A glass bottle rim, 30 mm inside and about 42 mm outside, has to be sealed against a flat 41 mm steel disc above it. Hand tightening gives about 210 N, or 420 N at the most, and the seal must hold 0.3 bar. The same part keeps the disc in the screw cap when the cap is off the bottle, while a hose is pulled with 35 N on a tube 9.25 mm off the axis. For that the cap offers a 44 mm groove. Below the disc's underside, the datum, the groove's wall ends at 2.1 mm and a ledge slopes in to a 42.6 mm bead at 2.5 mm. Fitting and removal are by hand. The part touches the sample and 70% ethanol and is autoclaved at 121 °C unclamped. 10,000 are needed each year.

Silicone of 50 Shore A stands the steam and ethanol and bends enough to be tucked in by hand. It is compression moulded and post-cured, with the parting at the edges of the flat back, off both sealing faces.

The ring is 43.8 mm across, so it lies free in the groove and overlaps the bead by 0.6 mm a side. To escape, its 2 mm rim must squeeze through the 0.8 mm gap between disc and bead. I estimate 39 to 60 N on one tube, to be tested. The upper outer edge stays square, so that the disc pinches the full section.

A flat face would spread 210 N over 631 mm² of glass. A ridge on 36.5 mm, near the middle of the rim, is 2 mm wide at its root and raises the pressure from 0.33 to 0.92 MPa. It stands 1.5 mm high with a rounded tip, which lets it follow an uneven rim. The 31 mm bore keeps the ring clear of the mouth.

The part in CadQuery (millimetres):

```python
"""Gasket, way up as fitted: the flat back at Z = 2 lies against the disc's underside, Z = 0 is the root of the ridge."""

import math

import cadquery as cq

GASKET_D, GASKET_BORE, GASKET_T, GASKET_R = 43.8, 31, 2, 0.3  # 50 Shore A; lies uncompressed behind the bead
RIDGE_D, RIDGE_H, RIDGE_W, RIDGE_FLANK, RIDGE_R = 36.5, 1.5, 2, 20, 0.5  # seals on the middle of the GL45 rim

ridge_root = RIDGE_W / 2
ridge_tip = ridge_root - RIDGE_H * math.tan(math.radians(RIDGE_FLANK))

gasket = (
    cq.Workplane("XZ")
    .polyline(
        [
            (GASKET_BORE / 2, 0),
            (RIDGE_D / 2 - ridge_root, 0),
            (RIDGE_D / 2 - ridge_tip, -RIDGE_H),
            (RIDGE_D / 2 + ridge_tip, -RIDGE_H),
            (RIDGE_D / 2 + ridge_root, 0),
            (GASKET_D / 2, 0),
            (GASKET_D / 2, GASKET_T),
            (GASKET_BORE / 2, GASKET_T),
        ]
    )
    .close()
    .revolve(360, (0, 0, 0), (0, 1, 0))
    .edges("%CIRCLE")
    .filter(lambda e: abs(e.Center().z) < 1e-4)
    .fillet(GASKET_R)
    .edges("%CIRCLE and <Z")
    .fillet(RIDGE_R)
)

result = gasket
```
